- Three of these hold a gooseneck against the flat front of an arm; 150 are needed a year.
- Datum: the axis of an M4 threaded hole in the arm's face. The screw's button head is 7.6 mm across.
- Gooseneck: 10.5 mm in diameter, lying on the face and crossing 11 mm above the hole.
- The flat face extends 7 mm below the hole and 18 mm above it. The clip must stay within that height.
- The gooseneck's two ends stay connected while the clip is fitted or removed.
- Together the three must resist a 20 N pull along the gooseneck, about 7 N each.
- Oil, water and alcohol reach it, and fingers touch it.

Since the gooseneck's ends stay connected, a closed loop can't be threaded on. I make an open saddle that is laid over from the front and held by one screw.

It is a strip of 304 stainless, 0.8 mm thick and 11 mm wide, laser-cut, bent at the knee and formed over a mandrel. The saddle is 11 mm across inside but only 10.1 mm high, 0.4 mm less than the gooseneck. Tightening the screw therefore springs it open and presses the gooseneck on the arm. The free end stays 1.5 mm off the face, so it never bottoms before it grips. I estimate 45 N of pressure, which at a friction of 0.2 on two sides gives 18 N along the gooseneck. That is to be tested.

The flat foot runs 3.9 mm above the hole before the knee starts, just enough for the 3.8 mm radius of the head. Overall the clip is 23.8 mm high, within the 25 mm face, and its corners are rounded 1 mm for fingers.

The part in OpenSCAD (millimetres):

```openscad
// Clip.

$fn = 96;

CLEARANCE = 4.5;  // M4
NECK_D = 10.5;  // gooseneck of the dispensing unit
CLIP_T = 0.8;
CLIP_W = 11;
LOOP_D = 11;
LOOP_RISE = 11;
CLIP_FOOT = 6.5;
CLIP_PINCH = 0.4;  // the empty saddle is this much lower than the gooseneck, and presses it with 45 N or more once its screw is tight
CLIP_TOE_GAP = 1.5;  // the free end stays off the arm
CLIP_KNEE_R = 0.8;
CLIP_CORNER_R = 1;
LOOP_R = LOOP_D / 2 + CLIP_T;
LOOP_OUT = NECK_D - CLIP_PINCH - LOOP_D / 2;
KNEE_OUT = CLIP_T + CLIP_KNEE_R;
KNEE_Z = LOOP_RISE - LOOP_R - CLIP_KNEE_R;
eps = 0.01;

// Points of an arc round c, from angle a to angle b
function arc(c, r, a, b) =
    let (n = ceil($fn * abs(b - a) / 360))
    [for (i = [0:n]) let (t = a + (b - a) * i / n) c + r * [cos(t), sin(t)]];

module profile() {
    knee = [-KNEE_OUT, KNEE_Z];
    loop = [-LOOP_OUT, LOOP_RISE];
    polygon(concat(
        // The face toward the arm and the gooseneck: foot, knee, wall, loop and toe
        [[0, -CLIP_FOOT]],
        arc(knee, KNEE_OUT, 0, 90),
        arc(loop, LOOP_D / 2, 270, 90),
        // Round the toe, and back along the outer face
        [[-CLIP_TOE_GAP, LOOP_RISE + LOOP_D / 2],
         [-CLIP_TOE_GAP, LOOP_RISE + LOOP_R]],
        arc(loop, LOOP_R, 90, 270),
        arc(knee, CLIP_KNEE_R, 90, 0),
        [[-CLIP_T, -CLIP_FOOT]]
    ));
}

// Waste outside a rounded corner whose tip is at the origin
module corner(r) {
    translate([-r, -r])
        difference() {
            square(r + eps);
            circle(r);
        }
}

module clip() {
    difference() {
        rotate([90, 0, 90])
            linear_extrude(CLIP_W, center = true)
                profile();

        for (side = [0, 1])
            mirror([side, 0, 0]) {
                // Foot corners
                translate([CLIP_W / 2, eps, -CLIP_FOOT])
                    rotate([90, 0, 0])
                        linear_extrude(CLIP_T + 2 * eps)
                            mirror([0, 1])
                                corner(CLIP_CORNER_R);
                // Toe corners
                translate([CLIP_W / 2, -CLIP_TOE_GAP, LOOP_RISE + LOOP_D / 2 - eps])
                    linear_extrude(CLIP_T + 2 * eps)
                        corner(CLIP_CORNER_R);
            }

        // Screw hole
        translate([0, eps, 0])
            rotate([90, 0, 0])
                cylinder(d = CLEARANCE, h = CLIP_T + 2 * eps);
    }
}

clip();
```
